I need the vertical members for the side frames of a rover's body: six per rover, 240 a year. Each stands between a top and a bottom rail, both 20 mm wide, whose facing sides are 180 mm apart. Heights below are from the bottom rail.

The front two on each side stand 140 mm apart between centres. They carry a bearing plate on their outer faces, with 5.5 mm holes on each member's centreline at 83, 120 and 155 mm. A bearing block 114 mm wide sits midway between the two. With the whole rover leaning on one side, the plate puts about 50 N·m of sideways bending into each member. The rear one only carries cover panels, but customers will want to fix their own gear to any of them. It's used outdoors and gets wet.

Customers will fix things at heights nobody can foresee, so a plain bar with drilled holes is the wrong start. I take anodised 20 × 20 mm slotted profile in 6063-T6. It matches the rails' width and has a 6 mm slot along every side. The outer slot takes the plate's screws at any height, and the others take corner brackets and added gear.

The bearing block leaves 70 − 57 = 13 mm from each member's centreline. The profile uses 10.

For strength, 50 N·m over 180 mm gives 278 N at the ends, which is 23 N·m at the lowest plate screw. The section modulus is about 720 mm³, so the stress is 32 MPa, far below the alloy's yield of at least 170.

The only operation is a square saw cut to 180 mm. The ends need no holes, since brackets in the slots hold them.

The part in CadQuery (millimetres):

```python
"""Upright."""

import cadquery as cq

PROFILE, PROFILE_EDGE = 20, 1.5
SLOT, SLOT_LIP, SLOT_WIDE, SLOT_DEEP, SLOT_FLOOR, PROFILE_BORE = 6.2, 1.6, 11, 6, 5.8, 4.2  # no screw reaches more than 5 into a slot
HALF_PROFILE = PROFILE / 2
UPRIGHT = 180


def profile(length):
    lip, floor = HALF_PROFILE - SLOT_LIP, HALF_PROFILE - SLOT_DEEP
    flank = [(SLOT / 2, HALF_PROFILE), (SLOT / 2, lip), (SLOT_WIDE / 2, lip), (SLOT_WIDE / 2, floor + (SLOT_WIDE - SLOT_FLOOR) / 2), (SLOT_FLOOR / 2, floor)]
    slot = cq.Workplane("XY").polyline([(-x, y) for x, y in flank] + flank[::-1]).close().extrude(length)
    bar = (
        cq.Workplane("XY")
        .rect(PROFILE, PROFILE)
        .extrude(length)
        .edges("|Z")
        .fillet(PROFILE_EDGE)
        .faces(">Z")
        .workplane()
        .hole(PROFILE_BORE)
    )
    for angle in (0, 90, 180, 270):
        bar = bar.cut(slot.rotate((0, 0, 0), (0, 0, 1), angle))
    return bar


result = profile(UPRIGHT)
```
